Design the plate that carries the strap-tightening lever of a pipe carrier. It bolts to the flank of the carrier's shoe; 100 are needed a year.

Datum: the flank's face, midway between the bolts; x along, y outward, z up.

- Bolts at x = ±103, z = 0: 19.0 mm shoulders, heads 9.5 mm out from the flank. Pitch scatters by up to 1 mm.
- Lever pivot at y = 22.5, z = 9.5, on two 12.65 mm studs that reach from the lever out to x = ±58. The lever's stem fills x = ±35.5.
- The lever's crossbar, with its underside 9.5 mm from the pivot, must stop on this plate when upright and when swung 90° outward.
- Two strap guides with 3/8-16 UNC threads at y = 21.5, z = -19.5, their shoulders seated at x = ±58.
- Straps 25 mm wide run from 58.5 to 83.5 mm either side of the middle. On small pipes they bear on the plate's lower edge.
- Load: up to 1,650 N a strap.
- Outdoor use.

Pivot, guides and stops all meet in two lugs, from 36 to 58 mm either side of the middle. That leaves the lever's stem 0.5 mm on each side. The lugs' tops lie at z = 19 and their outer faces at y = 32, each 9.5 mm from the pivot, so the crossbar lands flat in both positions.

The guides sit low, so the plate reaches 10 mm further down between the lugs' outer ends, to 48 mm high. This leaves 4.7 mm of metal under the guide threads.

It is milled from 6061-T6 bar and anodised; the volume does not repay a casting tool. Just outside a lug the web bends at 1,650 × 45 / (9.5 × 38² / 6) = 32 MPa, slightly more with its rounded edge.

That lower edge has an R6 round right up to the lugs, because a sharp one would cut the straps. The pivot bores are 12.8 mm, and the bolt holes are slotted by 1 mm.

The model, in CadQuery:

```python
"""Arm side plate."""

from math import cos, radians, sin, tan
import cadquery as cq

INCH = 25.4
UNC_3_8 = (INCH * 3 / 8, INCH / 16, 8)
BOLT_X, PLATE_H, PLATE_T, PLATE_ROUND, PLATE_FADE = 103, 38, 9.5, 3, 15
LUG_OUT, LUG_R, PIN_Y = 32, 10, 22.5
ARM_LUGS = [(-58, -36), (36, 58)]
PIVOT_HOLE = 12.8
BOLT_HOLE, BOLT_SLOT = 19.5, 1  # slotted along the plate for the scatter of the shoe's shrinkage
ARM_T = 19
PIVOT_Z = PLATE_H / 2 - ARM_T / 2
ARM_END = ARM_LUGS[1][1]
LUG_DROP = 10  # the arm's lugs reach below the plate
STRAP_EDGE_R = 6  # on small pipes the straps run round the plate's lower edge beside the lugs
POST_Y, POST_Z = PIN_Y - 1, -PIVOT_Z - LUG_DROP  # strap guides: the lever takes up 9.3 and locks 4.6 past centre
BARREL_R = PLATE_H / 2


def plate_rim():
    """The path of the edge round on the web: it follows both ends and runs out toward the lugs."""
    radius = BARREL_R + 0.1
    run_out = BOLT_X * tan(radians(PLATE_FADE)) + radius / cos(radians(PLATE_FADE))
    x = BOLT_X + radius * sin(radians(PLATE_FADE))
    z = radius * cos(radians(PLATE_FADE))
    return (
        cq.Workplane("XZ")
        .moveTo(0, -run_out)
        .lineTo(x, -z)
        .threePointArc((BOLT_X + radius, 0), (x, z))
        .lineTo(0, run_out)
        .lineTo(-x, z)
        .threePointArc((-BOLT_X - radius, 0), (-x, -z))
        .close()
    )


def plate_outline(drop):
    """A bar with round ends, deeper by drop along the arm's lugs."""
    bar = cq.Workplane("XZ").slot2D(2 * BOLT_X + PLATE_H, PLATE_H).extrude(LUG_OUT, both=True)
    if drop:
        depth = PLATE_H / 2 + drop
        bar = bar.union(
            cq.Workplane("XZ").moveTo(0, -depth / 2).rect(2 * ARM_END, depth).extrude(LUG_OUT, both=True)
        )
    return bar


def side_plate(lugs, drop=0):
    plate = plate_rim().extrude(-PLATE_T).faces(">Y").edges().fillet(PLATE_ROUND)
    plate = plate.intersect(plate_outline(drop))
    for start, end in lugs:
        lug = (
            cq.Workplane("YZ", origin=(start, 0, 0))
            .moveTo(LUG_OUT / 2, -drop / 2)
            .rect(LUG_OUT, PLATE_H + drop)
            .extrude(end - start)
            .faces(">Y")
            .edges("|X")
            .fillet(LUG_R)
        )
        plate = plate.union(lug)
    bolt_holes = (
        cq.Workplane("XZ")
        .pushPoints([(-BOLT_X, 0), (BOLT_X, 0)])
        .slot2D(BOLT_SLOT + BOLT_HOLE, BOLT_HOLE)
        .extrude(LUG_OUT, both=True)
    )
    return plate.cut(bolt_holes)


edge_y, edge_z = PLATE_T - STRAP_EDGE_R, STRAP_EDGE_R - PLATE_H / 2
strap_edge = (
    cq.Workplane("YZ", origin=(ARM_END, 0, 0))
    .moveTo(edge_y, edge_z - STRAP_EDGE_R)
    .threePointArc(
        (edge_y + STRAP_EDGE_R * cos(radians(45)), edge_z - STRAP_EDGE_R * sin(radians(45))),
        (edge_y + STRAP_EDGE_R, edge_z),
    )
    .lineTo(edge_y + PLATE_T, edge_z)
    .lineTo(edge_y + PLATE_T, edge_z - PLATE_T)
    .lineTo(edge_y, edge_z - PLATE_T)
    .close()
    .extrude(BOLT_X)
)
pin_holes = (
    cq.Workplane("YZ")
    .moveTo(PIN_Y, PIVOT_Z)
    .circle(PIVOT_HOLE / 2)
    .moveTo(POST_Y, POST_Z)
    .circle(UNC_3_8[0] / 2)
    .extrude(ARM_END, both=True)
)

result = (
    side_plate(ARM_LUGS, LUG_DROP)
    .cut(strap_edge)
    .cut(strap_edge.mirror("YZ"))
    .cut(pin_holes)
)
```
